Two of these parts together pull a KF40 flange against a port on a flat face 76.2 mm wide, and they must go on after the flange, because the 38.1 mm tube behind it carries a second 55 mm flange at its far end. Measured from the port's face, the flange's 55 mm rim ends 6.7 mm up, and its back rises inward from there at 15°. Each part is drawn down by three 10-32 screws with 11.1 mm washers, 60° apart on a 62 mm circle and pulling about 1 kN each, and all that force must reach the flange; 120 parts a year are needed, for bakes to 120 °C.

A closed ring can't pass the second flange, so the clamp comes in halves. I turn one ring in aluminium 6061-T6, 74.7 mm across and 9.4 mm thick, drill six 5.1 mm holes and part it with a 3.2 mm cut. That gives a matching pair.

The inside is a 55.3 mm pocket that closes at 15° to a 46 mm bore, so it bears on 4.5 mm of the flange's back and clears the tube. At the flange's rim the cone is 6.3 mm deep. The rim's back stands 6.7 mm up, so 0.4 mm stays open under the clamp and no screw force is lost to the port's face.

The lip is 3.1 mm thick at its root. With 3.1 kN spread evenly over the half, it bends at about 50 MPa; even twice that, from uneven bearing, stays below the yield of some 275 MPa. The holes pass within 0.8 mm of the pocket, the thinnest wall here.

The part in CadQuery (millimetres):

```python
"""Clamp half. z = 0 is its underside, which sits 0.4 mm above the port's face."""

from math import radians, tan
import cadquery as cq

LAND_DEPTH = 0.2
EDGE = 0.3
KF_D, KF_RIM, KF_SLOPE = 55, 3, tan(radians(15))
RING_WEB = 3.9
CLAMP_D, CLAMP_T, CLAMP_SPLIT, CLAMP_GAP = 74.7, 9.4, 3.2, 0.4
CLAMP_BORE, CLAMP_POCKET, CLAMP_HOLE = 46, 55.3, 5.1
BOLT_CIRCLE, BOLTS = 62, 6
CLAMP_CONE = [(d / 2, RING_WEB + KF_RIM - LAND_DEPTH - CLAMP_GAP + (KF_D - d) / 2 * KF_SLOPE)
              for d in (CLAMP_POCKET, CLAMP_BORE)]


def turned(*outline):
    return cq.Workplane("XZ").polyline(outline).close().revolve(360, (0, 0), (0, 1))


clamp = (
    cq.Workplane("XY")
    .circle(CLAMP_D / 2)
    .extrude(CLAMP_T)
    .edges("%CIRCLE")
    .chamfer(EDGE)
    .cut(turned((0, 0), (CLAMP_POCKET / 2, 0), *CLAMP_CONE, (CLAMP_BORE / 2, CLAMP_T), (0, CLAMP_T)))
    .faces(">Z")
    .workplane(origin=(0, 0, 0))
    .polarArray(BOLT_CIRCLE / 2, 0, 360, BOLTS)
    .hole(CLAMP_HOLE)
)

other_side = cq.Workplane("XY").box(2 * CLAMP_D, 2 * CLAMP_D, 4 * CLAMP_T).translate((CLAMP_SPLIT / 2 - CLAMP_D, 0, 0))

result = clamp.cut(other_side)
```
